When a platform leg overruns its lower limit, something soft has to catch it. The leg also rests there whenever the machine is parked.

Take the shoulder of the bearing retainer as zero. A round boss, 42 mm across, stands 3 mm above it, with a groove at its foot 41 mm across and 0.9 mm wide. The shoulder itself is 53 mm across. The piston comes down with a flat face and a skirt of 54 mm bore that closes round the retainer. Its face must meet the unloaded piece 5 mm above zero.

An overrun brings about 11 J, and the piston may touch the boss only at the very end. Parked, the load is 1.6 kN for days. There is grease all round. The piece must stay put when the piston lifts, and be replaceable. 300 a year.

11 J within 2 mm calls for a hard elastomer that takes a lasting load and grease: polyurethane of 95 Shore A. At 300 a year it is turned from extruded tube, without a mould.

The ring is 5 mm thick, 2 mm more than the boss, so metal meets only after 2 mm of squeeze. Rubber changes shape but not volume, so it needs somewhere to go. At 49 mm outside it has 2,500 mm³, and the space left inside the skirt at full squeeze is 2,700 mm³. It fills about 90% of that and stiffens steeply towards the end. A ring that filled the skirt from the start could hardly give at all. Parked, it bears 1,600/500 = 3.2 MPa. With a modulus of about 45 MPa it gives some 7%, so the piston settles about 0.35 mm below the 5 mm, and a little more over days.

A bead at the foot of the bore, 41.2 mm across and 0.8 mm high, snaps into the boss's groove. It holds the ring down and lets it be pulled off.

CAD program (FreeCAD, mm):

```python
"""Buffer ring."""

import FreeCAD as App
import Part
from FreeCAD import Vector

PLAY = 0.04  # goes on the bore, so that it slips over the boss
BUFFER_D = 49
BUFFER_BORE = 42
BUFFER_T = 5
BEAD = 0.8
BEAD_H = 0.8

edge = 0.3
outside = BUFFER_D / 2
bead = (BUFFER_BORE - BEAD) / 2
bore = (BUFFER_BORE + PLAY) / 2

# The (radius, height) line of the half section, its standing corners chamfered.
points = [
    (outside - edge, 0),
    (outside, edge),
    (outside, BUFFER_T - edge),
    (outside - edge, BUFFER_T),
    (bore + edge, BUFFER_T),
    (bore, BUFFER_T - edge),
    (bore, BEAD_H),
    (bead, BEAD_H),
    (bead, edge),
    (bead + edge, 0),
]
section = Part.Face(Part.makePolygon([Vector(r, 0, z) for r, z in points + points[:1]]))

result = section.revolve(Vector(0, 0, 0), Vector(0, 0, 1), 360)
Part.show(result)
```
